Cooling air with dust and water in it blows at a motor's encoder chamber, which this part must close. The chamber's rim is the datum: its bore is 146 mm, an O-ring groove 3.4 mm wide runs in it at 77.5 mm radius, and four M4 threads sit at 89 mm radius, 90 degrees apart, on bosses 12.7 mm wide; the encoder, 54 mm across, stands 5.4 mm above the rim. Air must pass outside 84 mm radius except at the bosses, the blower turns 72 mm behind the rim, and 2,000 covers a year are needed.

The shape is a shallow dish with a flat sealing rim and four ears. Die casting in A380 gives it in one shot, and only the four 4.5 mm holes are drilled, in a jig.

The rim is 164 mm across and 4 mm thick: it covers the O-ring groove and stays inside the air's way. The ears are 12 mm wide, narrower than the bosses, and reach 95 mm radius, so they block no extra air.

A short collar drops 3 mm into the chamber with more than 1 mm of room all round. It places the cover by hand, and the screws fix it.

Above the rim the dish rises as a cone to 20 mm, with a roof 2.5 mm thick. The slope leads the air outward to the passages, where an upright wall would stop it. Inside there is 17.5 mm of height, 12 mm more than the encoder needs. Outer and inner walls are drafted.

The model, in CadQuery:

```python
"""Encoder cover."""

import math
import cadquery as cq

CLEAR = {3: 3.4, 4: 4.5, 5: 5.5, 6: 6.6, 8: 9}
CHAMBER_R = 73
CHAMBER_SCREW_R = 89


def outline(points):
    """A sketch through the points; a third number rounds that corner."""
    corners = [p[:2] for p in points]
    flat = cq.Sketch().polygon([*corners, corners[0]])
    for x, y, *radius in points:
        if radius:
            flat = flat.vertices(cq.selectors.NearestToPointSelector((x, y, 0))).fillet(radius[0]).reset()
    return flat


def round_piece(points):
    """A round piece from its section (radius, z)."""
    return cq.Workplane("XZ").placeSketch(outline(points)).revolve(360, (0, 0, 0), (0, 1, 0))


def polar(radius, angle):
    return radius * math.cos(math.radians(angle)), radius * math.sin(math.radians(angle))


CHAMBER_SCREWS = [polar(CHAMBER_SCREW_R, 90 * k) for k in range(4)]
ENCODER_COVER_T, ENCODER_COVER_R, ENCODER_COVER_H = 4, 82, 20
ENCODER_COVER_LUG_R = 6
ENCODER_COVER_INSIDE = [(CHAMBER_R - 4.2, -3), (CHAMBER_R - 4.8, 5, 3), (44, ENCODER_COVER_H - 2.5, 5), (0, ENCODER_COVER_H - 2.5)]


def encoder_cover_flange():
    """The round flange with a lug at each chamber screw."""
    root = math.degrees(math.asin(ENCODER_COVER_LUG_R / ENCODER_COVER_R))
    side = math.degrees(math.atan2(ENCODER_COVER_LUG_R, CHAMBER_SCREW_R))
    side_r = math.hypot(CHAMBER_SCREW_R, ENCODER_COVER_LUG_R)
    flange = cq.Workplane("XY").moveTo(*polar(ENCODER_COVER_R, -root))
    for angle in (0, 90, 180, 270):
        flange = (
            flange.lineTo(*polar(side_r, angle - side))
            .threePointArc(polar(CHAMBER_SCREW_R + ENCODER_COVER_LUG_R, angle), polar(side_r, angle + side))
            .lineTo(*polar(ENCODER_COVER_R, angle + root))
            .threePointArc(polar(ENCODER_COVER_R, angle + 45), polar(ENCODER_COVER_R, angle + 90 - root))
        )
    return flange.close().extrude(ENCODER_COVER_T, taper=3)


def encoder_cover_casting():
    dome = round_piece([(0, -3), (CHAMBER_R - 1.6, -3), (CHAMBER_R - 1.3, 0), (CHAMBER_R - 1.8, 6.7, 4), (44.6, ENCODER_COVER_H, 7), (0, ENCODER_COVER_H)])
    return encoder_cover_flange().union(dome).cut(round_piece([(0, -3), *ENCODER_COVER_INSIDE]))


screw_holes = (
    cq.Workplane("XY", origin=(0, 0, -1))
    .pushPoints(CHAMBER_SCREWS)
    .circle(CLEAR[4] / 2)
    .extrude(ENCODER_COVER_T + 2)
)

result = encoder_cover_casting().cut(screw_holes)
```
